The foot piece of a clamp spindle presses on the work, tilts to suit it and stops turning when it lands.

- Spindle: ball 11.9 mm. Measured up from its centre, the waist is 7.5 mm thick up to 7 mm and then widens to 12 mm at 14 mm.
- A split ring of 1.4 mm wire, 11.3 mm inside and 14.1 mm outside when free, keeps the ball in. The ring must open to let the ball pass.
- Above, the nut's underside has a recess 19 mm across and 6 mm deep. The pad's upper end enters it and stops against its rim.
- Thrust: 5,500 N. Tilt: at least 15 degrees each way.
- Face on the work: no more than 45 mm across.
- A worn one is changed by hand.
- 3,000 a year, for a shop with weld spatter.

I turn the pad from C45 bar, then harden and zinc plate it. The 38 mm disc has a flat sole of 36 mm, so the work sees 5,500 / 1,018 = 5.4 MPa.

The ball's seat is the 118 degree cone that the drill leaves, so it needs no forming tool. There is 4 mm of steel under its tip. Above it the socket is 12 mm wide.

The ring's groove is 14.8 mm across. When the ball spreads the ring to 11.9 mm inside, its outside grows to 14.7 mm and still fits. Above, a throat of 13.7 mm holds the 14.1 mm ring in. The groove's 45 degree roof wedges the ring shut when the pad is pulled, yet lets a firm hand pull it off.

The pad is 18 mm high with a 14 mm mouth, which clears the waist up to 18 degrees of tilt. Its 21 mm neck rounds into a 15 mm crown that enters the recess, and the shoulder stops on the rim.

The part in OpenSCAD (millimetres):

```openscad
// Pad. z = 0 is its sole; the centre of the seated ball is at z = 10.94.

$fn = 96;
eps = 0.01;

PAD_D = 38;
PAD_H = 18;
PAD_RIM = 3;
PAD_DISC = 4;
PAD_R = 1;
SOCKET_D = 21;
SOCKET_FILLET = 1.5;
SHOULDER_Z = 14.5;
SHOULDER_R = 4;
CROWN_D = 15;
CUP_D = 12;
CUP_APEX = 4;
CUP_ANGLE = 118;
MOUTH_D = 14;
RING_Z = 13;
RING_GROOVE_D = 14.8;  // the ring spreads into it as the ball enters
RING_GROOVE_W = 1;
ROOF = 0.55;  // the groove's 45 degree roof wedges the ring shut against a pull

function unit(v) = v / norm(v);

// Arc of radius r that rounds the corner b between its neighbours a and c.
function fillet(a, b, c, r) =
    let (
        u = unit(a - b),
        v = unit(c - b),
        half = acos(u * v) / 2,
        centre = b + unit(u + v) * r / sin(half),
        start = b + u * r / tan(half) - centre,
        from = atan2(start[1], start[0]),
        turn = -sign(cross(u, v)) * (180 - 2 * half),
        steps = ceil(abs(turn) * $fn / 360)
    )
    [for (i = [0:steps]) centre + r * [cos(from + turn * i / steps), sin(from + turn * i / steps)]];

// Half of the pad's section, as radius and height.
module pad_outline() {
    base = [PAD_D / 2, 0];
    rim = [PAD_D / 2, PAD_RIM];
    socket = [SOCKET_D / 2, PAD_DISC];
    shoulder = [SOCKET_D / 2, SHOULDER_Z];
    crown = [CROWN_D / 2, PAD_H];
    polygon(concat(
        [[0, 0]],
        fillet([0, 0], base, rim, PAD_R),
        fillet(base, rim, socket, PAD_R),
        fillet(rim, socket, shoulder, SOCKET_FILLET),
        fillet(socket, shoulder, crown, SHOULDER_R),
        [crown, [0, PAD_H]]
    ));
}

cone_z = CUP_APEX + CUP_D / 2 / tan(CUP_ANGLE / 2);
r = RING_GROOVE_D / 2;
floor = RING_Z - RING_GROOVE_W;

// Half of the cup's section, with the ring groove and the mouth.
module cup_outline() {
    polygon([
        [-eps, CUP_APEX], [0, CUP_APEX], [CUP_D / 2, cone_z], [CUP_D / 2, floor],
        [r, floor], [r, RING_Z], [r - ROOF, RING_Z + ROOF],
        [MOUTH_D / 2, PAD_H], [MOUTH_D / 2, PAD_H + eps], [-eps, PAD_H + eps]
    ]);
}

rotate_extrude()
    difference() {
        pad_outline();
        cup_outline();
    }
```
